At the foot of each leg of a motion platform, this part straddles a joint's eye on a cross pin and carries the leg's end cover. Measured from the pin's centre, the eye has a radius of 31 mm and is 36 mm wide with its washers (±0.14), and its shaft, which swings through 73°, widens to Ø46 at 37 mm; the pin has a Ø30 middle, a Ø31 seat on one side and a Ø24 seat on the other, which ends 28.7 mm out under a clamping washer; the cover has a Ø56 socket with its rim at 81 mm, its floor at 86 mm and four Ø11 holes on a 34 mm circle. The worst stop pushes with 56 kN or pulls with 53 kN, in a dusty hall, and 180 are needed a year.

The load passes through two thin ears, so I choose quenched and tempered 42CrMo4, turned from bar, with gap, flats and holes milled.

The gap is 36.3 ±0.1 mm, which leaves the eye at least 0.06 mm of end play. It is cut 37 mm deep, 6 mm past the eye. The ears follow a ball of R35, inside the 37 mm where the shaft widens.

The fork is 58 mm wide, so the washer bears on the ear and not on the pin's end. That leaves ears of 10.85 mm. The weaker one, bored Ø31, keeps about 215 mm² beside the pin: 26.5 kN / 215 mm² is about 125 MPa.

The Ø60 neck ends in a Ø55.94 pilot. Its shoulder stops 0.5 mm short of the cover's rim, so the end face seats on the socket's floor. Four M10 threads, 20 mm deep, take the screws and stop well short of the gap.

The model, in CadQuery:

```python
"""Lower fork."""

import math
import cadquery as cq

PITCH = {5: 0.8, 6: 1, 8: 1.25, 10: 1.5, 16: 2}  # ISO 261 coarse


def tan(angle):
    return math.tan(math.radians(angle))


EYE_LEAD_IN = 0.6
NEEDLE_W = 30
WASHER_T = 3  # the thrust washers sit in the eye's bore; their chamfers lead it into the fork
FORK_R, FORK_W, FORK_NECK_D, FORK_THROAT = 35, 58, 60, 37
EYE_PLAY = 0.3
FORK_GAP = NEEDLE_W + 2 * WASHER_T + EYE_PLAY
FORK_ROOT = math.sqrt(FORK_R**2 - FORK_NECK_D**2 / 4)
PIN_HEAD_D = 31
PIN_TIP_D = 24
FOOT_BOSS = 81
FORK_SEAT = 86
FORK_SCREW_CIRCLE_D = 34
FORK_TAP_L = 20
FORK_PILOT_D, FORK_SHOULDER = 56, FOOT_BOSS - 0.5


def blind_tap(d, depth):
    """Cutter for a tapped hole with its drill point, down from the origin."""
    drill_r = (d - PITCH[d]) / 2
    drill_l = depth + 3 * PITCH[d]
    return (
        cq.Workplane("XZ")
        .polyline([
            (0, 0),
            (d / 2, 0),
            (d / 2, -depth),
            (drill_r, -depth),
            (drill_r, -drill_l),
            (0, -drill_l - drill_r / tan(59)),
        ])
        .close()
        .revolve(360, (0, 0), (0, 1))
        .val()
    )


# Ball end, neck and pilot
pilot_r = (FORK_PILOT_D - 0.06) / 2
fork = (
    cq.Workplane("XZ")
    .moveTo(0, -FORK_R)
    .threePointArc((FORK_R, 0), (FORK_NECK_D / 2, FORK_ROOT))
    .lineTo(FORK_NECK_D / 2, FORK_SHOULDER)
    .lineTo(pilot_r, FORK_SHOULDER)
    .lineTo(pilot_r, FORK_SEAT - 1)
    .lineTo(pilot_r - 1, FORK_SEAT)
    .lineTo(0, FORK_SEAT)
    .close()
    .revolve(360, (0, 0), (0, 1))
)

# Gap and flats
below_throat = cq.Workplane("XY", origin=(0, 0, FORK_THROAT - 3 * FORK_R))
gap = below_throat.box(FORK_GAP, 3 * FORK_R, 3 * FORK_R, centered=(True, True, False))
flats = (
    cq.Workplane("XY", origin=(0, 0, FORK_THROAT - 3 * FORK_R))
    .rarray(FORK_W + FORK_R, 1, 2, 1)
    .box(FORK_R, 3 * FORK_R, 3 * FORK_R, centered=(True, True, False))
)
fork = fork.cut(gap).cut(flats)

# Pin hole
pin_side = cq.Workplane("YZ", origin=(FORK_W / 2, 0, 0))
fork = (
    fork.copyWorkplane(pin_side)
    .hole(PIN_TIP_D)
    .copyWorkplane(pin_side)
    .cskHole(PIN_HEAD_D, PIN_HEAD_D + 2 * EYE_LEAD_IN, 90, depth=FORK_W / 2)
)

# Screw holes
tap = blind_tap(10, FORK_TAP_L)
taps = (
    cq.Workplane("XY", origin=(0, 0, FORK_SEAT))
    .polarArray(FORK_SCREW_CIRCLE_D / 2, 45, 360, 4)
    .eachpoint(lambda loc: tap.moved(loc), True)
)
result = fork.cut(taps)
```
